Beside the root of a robot's handlebar post stands a pair of these parts, which stiffen a 35 mm steel socket against the chassis when a person leans on the bar with 200 N. The datum is where the socket's axis, leaning 7 degrees forward, meets the top of the 3 mm chassis plate: the plate ends 40 mm ahead, and 110 mm behind it turns up into a step 33 mm high with a 3 mm inside bend; each part lies against one flank of the socket, 17.5 mm off the centre line, and stays below the socket's top at 98 mm. The pair shares 44 N m sideways or 24 N m fore and aft, indoors, and we need 4,000 pieces a year.

Sideways load is the larger one. The pair's middle planes are 38 mm apart, so 44 N m becomes 44 / 0.038 = 1.2 kN, down in one rib and up in the other. A flat 3 mm plate on edge takes that along its foot, which is 138 mm long.

I cut it by laser from mild steel of the chassis' own thickness, and weld it to socket, plate and step. It is 68 mm high at the socket and slopes down to 29 mm at the step, where it meets the upturned sheet. In front it runs out to a toe 5 mm high, 32 mm ahead of the datum. A 4 mm chamfer at the lower rear corner clears the inside bend; a square corner would ride on the radius and hold the rib off both faces. There are no bends, so one outline serves both sides.

The part in build123d (millimetres):

```python
"""Post rib. One on each side of the socket, welded to it, to the chassis plate (the wing) and to its step; X is forward and Y up. The datum on the plate lies at X 206, Y 67, not at the origin."""

import math
from build123d import *

POST_LEAN = 7
POST_AT = (221, 0, 189)
PLATE = 3
WING_Z = 64
HAT_Z = 97
HAT_HALF = 96
WING_TOP = WING_Z + PLATE
RIB_TOP = 135


def tan(degrees):
    return math.tan(math.radians(degrees))


def post_at(z):
    return Vector(POST_AT[0] + (z - POST_AT[2]) * tan(POST_LEAN), 0, z)


foot, top = post_at(WING_TOP).X, post_at(RIB_TOP).X
with BuildPart() as rib:
    with BuildSketch():
        Polygon((HAT_HALF + 4, WING_TOP), (foot + 32, WING_TOP), (foot + 32, WING_TOP + 5), (top + 8, RIB_TOP), (top - 14, RIB_TOP), (HAT_HALF, HAT_Z - 1), (HAT_HALF, WING_TOP + 4), align=None)
    extrude(amount=PLATE)

result = rib.part
```
